- Lower half of a robot's mast, which houses shelf cameras and UHF RFID antennas that must radiate through it.
- Datum: lower end, middle line. Length 1,008 mm.
- Front: a saddle of 80 mm radius, screwed at 260 and 410 mm, ±17 degrees; a plug passes at 335.
- Top: a 60 x 54 mm tube enters by 150 mm, with shoes that fill the gap in front and behind, screwed from behind at 875 and 971, ±8 degrees.
- Inside: a sliding rail, 71.8 x 2 mm, in the middle plane. Its cameras look to both sides at 40, 460 and 720 mm and reach 37.6 mm out.
- Each flank takes a sliding pane, 19 x 2 mm, over the lenses, and a lamp strip, 7 x 2, 15 mm beside it. Lamp light must stay out of the pane.
- End fittings are screwed on from behind, 8 mm from each end, ±8 degrees. Midway between the lower two, a third screw locks the rail.
- Load: 20 N level, from any direction, at 2,055 mm.
- Indoors; 100 a year.

Metal would screen the antennas, so the tube is glass fibre, painted without metal or carbon. The grooves for everything that slides run the full length, which suits pultrusion: one profile, sawn and drilled in a jig.

The section is 90 x 76 mm with 1.8 mm walls. Front and back are bowed to the saddle's 80 mm radius. Each flank has two separate grooves behind 1.4 mm lips, one for the pane and one for the lamp, so a wall keeps the light apart. It is only 1.4 mm thick, and glass fibre in clear resin lets light through, so the resin must be pigmented opaque, also without carbon. Pairs of small ribs inside leave 2.4 mm for the 2 mm rail.

At the upper saddle screws the load gives 20 x 1.645 = 33 N m. The section is weakest front to back: with a second moment of about 418,000 mm4 and 38 mm to the outer face that is some 3 MPa, small for this material even beside holes. The four 9 mm saddle holes take rivet nuts, because a thread in 1.8 mm of laminate would strip. A 25 mm hole lets a finger draw out the plug, and 16 mm holes let the lenses see. Cut glass fibres on a square edge would prick that finger, so both edges of its hole are rounded by 0.5 mm, which leaves 0.8 mm of the wall straight between them. The two front ribs would end square in the hole, so they are ground back through it until their ends lie 28 mm apart, and these are rounded by 0.5 mm too. The rail bridges that gap as it slides in. All these cuts are sealed with resin before the tube is painted.

CAD program (FreeCAD, mm):

```python
"""Lower mast. Heights count from the robot's floor, so its lower end lies at z = 290. Its front looks to -y."""

import math
import FreeCAD as App
import Part
from FreeCAD import Vector


def grid(us, vs):
    return [(u, v) for u in us for v in vs]


def both(u):
    return (-u, u)


def polar(r, turn, centre=(0, 0)):
    return (centre[0] + r * math.cos(math.radians(turn)), centre[1] + r * math.sin(math.radians(turn)))


CLEAR = {2: 2.4, 2.9: 3.2, 3: 3.4, 3.5: 4.2, 4: 4.5, 5: 5.5, 6: 6.6, 10: 10.5}
LOWER = (90, 76, 10)  # width, depth, corner
UPPER = (60, 54, 5)
TUBE_WALL = {LOWER: 1.8, UPPER: 1.6}
MAST_ARC = 42  # the faces of both tubes curve about axes this far from the middle
TUBE_Z = {LOWER: (290, 1298), UPPER: (1148, 2298)}
WINDOW_W = 19
WINDOW_T = 2
WINDOW_LIP = 1.4
SLIDE_PLAY = 0.4
WINDOW_SEAT = WINDOW_LIP + WINDOW_T + SLIDE_PLAY
CAMERA_Z = [330, 750, 1010] + [1350 + 300 * k for k in range(4)]  # from 350 away each sees 510 of the shelves' height
CAMERAS = {LOWER: CAMERA_Z[:3], UPPER: CAMERA_Z[3:]}
CAMERA_Y = -2
LENS_HOLE = 16
STRIP_Y, STRIP_W = 13, 7  # each lamp has a closed groove of its own, so that none of its light gets into the window
GROOVES = [(CAMERA_Y, WINDOW_W), (STRIP_Y, STRIP_W)]
RAIL_T = 2
SHOE_SCREW_Z = (17, 113)
SHOE_TURN = 8
TONGUE_L = 16
RAIL_LOCK_Z = TUBE_Z[LOWER][0] + TONGUE_L / 2
FEED_Z = 625
FINGER_HOLE = 25
FINGER_ROUND = 0.5  # on all cut edges that the finger meets; they are then sealed with resin
RIB_GAP = FINGER_HOLE + 3  # the front ribs end short of the finger's hole, so that its inner edge can be rounded
SADDLE_TURN = 17
SADDLE_PITCH = 150
SIDES = (-1, 1)


def pads(z, spots, size, length):
    """Rectangular pads that stand on height z, centred on their spots."""
    return [Part.makeBox(size[0], size[1], length, Vector(x - size[0] / 2, y - size[1] / 2, z)) for x, y in spots]


def mast_section(size, inset=0):
    """Outline of a mast tube: bowed in front and behind, flat at the sides."""
    width, depth, corner = size
    bow = MAST_ARC + depth / 2 - inset
    r = max(corner - inset, 1)
    x = width / 2 - inset - r  # centre of the corner's arc
    y = math.sqrt((bow - r) ** 2 - x ** 2) - MAST_ARC
    turn = math.degrees(math.atan2(y + MAST_ARC, x))
    side, middle, end = [polar(r, a, (x, y)) for a in (0, turn / 2, turn)]
    edges = []
    for way in SIDES:
        def at(u, v):
            return Vector(way * u, way * v, 0)

        edges += [
            Part.LineSegment(at(side[0], -side[1]), at(*side)).toShape(),
            Part.Arc(at(*side), at(*middle), at(*end)).toShape(),
            Part.Arc(at(*end), at(0, bow - MAST_ARC), at(-end[0], end[1])).toShape(),
            Part.Arc(at(-end[0], end[1]), at(-middle[0], middle[1]), at(-side[0], side[1])).toShape(),
        ]
    return Part.Face(Part.Wire(edges))


def on_tube(size, way, turn, z):
    """A point on a mast tube's front (-1) or back (1), turn degrees from the middle, and the direction outward."""
    angle = 90 * way + turn
    return Vector(*polar(MAST_ARC + size[1] / 2, angle, (0, -way * MAST_ARC)), z), Vector(*polar(1, angle), 0)


SADDLE_SCREWS = grid(both(SADDLE_TURN), (FEED_Z - SADDLE_PITCH / 2, FEED_Z + SADDLE_PITCH / 2))
SHOE_SCREWS = grid(both(SHOE_TURN), [TUBE_Z[UPPER][0] + z for z in SHOE_SCREW_Z])
TONGUE_SCREWS = {"foot": (LOWER, TUBE_Z[LOWER][0] + TONGUE_L / 2), "collar": (LOWER, TUBE_Z[LOWER][1] - TONGUE_L / 2), "cap": (UPPER, TUBE_Z[UPPER][1] - TONGUE_L / 2)}


def tube_holes(size):
    """Place (point and direction outward), diameter and depth of each hole in a mast tube."""
    def flank(way, y, z, sunk):
        return Vector(way * (size[0] / 2 - sunk), way * y, z), Vector(way, 0, 0)

    ends = [z for of, z in TONGUE_SCREWS.values() if of == size]
    found = [(flank(way, CAMERA_Y, z, WINDOW_SEAT), LENS_HOLE, 5) for way, z in grid(SIDES, CAMERAS[size])]
    found += [(on_tube(size, 1, turn, z), CLEAR[5], 3) for turn, z in SHOE_SCREWS]
    found += [(on_tube(size, 1, turn, z), CLEAR[3], 3) for turn, z in grid(both(SHOE_TURN), ends)]
    if size == LOWER:
        found += [(on_tube(size, -1, 0, FEED_Z), FINGER_HOLE, 6), (on_tube(size, 1, 0, RAIL_LOCK_Z), CLEAR[3.5], 6)]
        found += [(on_tube(size, -1, turn, z), 9, 3) for turn, z in SADDLE_SCREWS]
    return found


def hole(place, d, deep):
    """Cylinder that cuts a hole; it starts 1 outside the surface."""
    point, outward = place
    return Part.makeCylinder(d / 2, deep + 1, point + outward, outward * -1)


def on_finger_hole(edge):
    """Whether an edge is part of the rims of the finger's hole."""
    return edge.Length > 5 and all(
        v.Y < 0 and abs(math.hypot(v.X, v.Z - FEED_Z) - FINGER_HOLE / 2) < 0.001 for v in edge.Vertexes
    )


size = LOWER

(width, depth, _), t, (z0, z1) = size, TUBE_WALL[size], TUBE_Z[size]

# they guide the rail
ribs = Part.makeCompound(pads(z0, grid(both((RAIL_T + SLIDE_PLAY + 1.6) / 2), both(depth / 2 - t)), (1.6, 5), z1 - z0))
ribs = ribs.cut(pads(FEED_Z - RIB_GAP / 2, [(0, t - depth / 2)], (10, 10), RIB_GAP))
ribs = ribs.makeFillet(FINGER_ROUND, [edge for edge in ribs.Edges if abs(edge.CenterOfMass.z - FEED_Z) < RIB_GAP])

bore = mast_section(size, t).translated(Vector(0, 0, z0)).extrude(Vector(0, 0, z1 - z0))
near, far = CAMERA_Y - WINDOW_W / 2 - t, STRIP_Y + STRIP_W / 2 + t
bore = bore.cut(pads(z0, [(way * width / 2, way * (near + far) / 2) for way in SIDES], (2 * (WINDOW_SEAT + t), far - near), z1 - z0))
bore = bore.cut(ribs)

tube = mast_section(size).translated(Vector(0, 0, z0)).extrude(Vector(0, 0, z1 - z0))
for way, (y, strip) in grid(SIDES, GROOVES):
    tube = tube.cut(pads(z0, [(way * width / 2, way * y)], (2 * WINDOW_SEAT, strip - 2.4), z1 - z0))
    tube = tube.cut(pads(z0, [(way * (width - WINDOW_SEAT - WINDOW_LIP) / 2, way * y)], (WINDOW_T + SLIDE_PLAY, strip + 0.6), z1 - z0))
tube = tube.cut(bore).removeSplitter()
tube = tube.cut([hole(place, d, deep) for place, d, deep in tube_holes(size)])
tube = tube.makeFillet(FINGER_ROUND, [edge for edge in tube.Edges if on_finger_hole(edge)])  # the finger's hole, outside and inside

result = tube
Part.show(result)
```
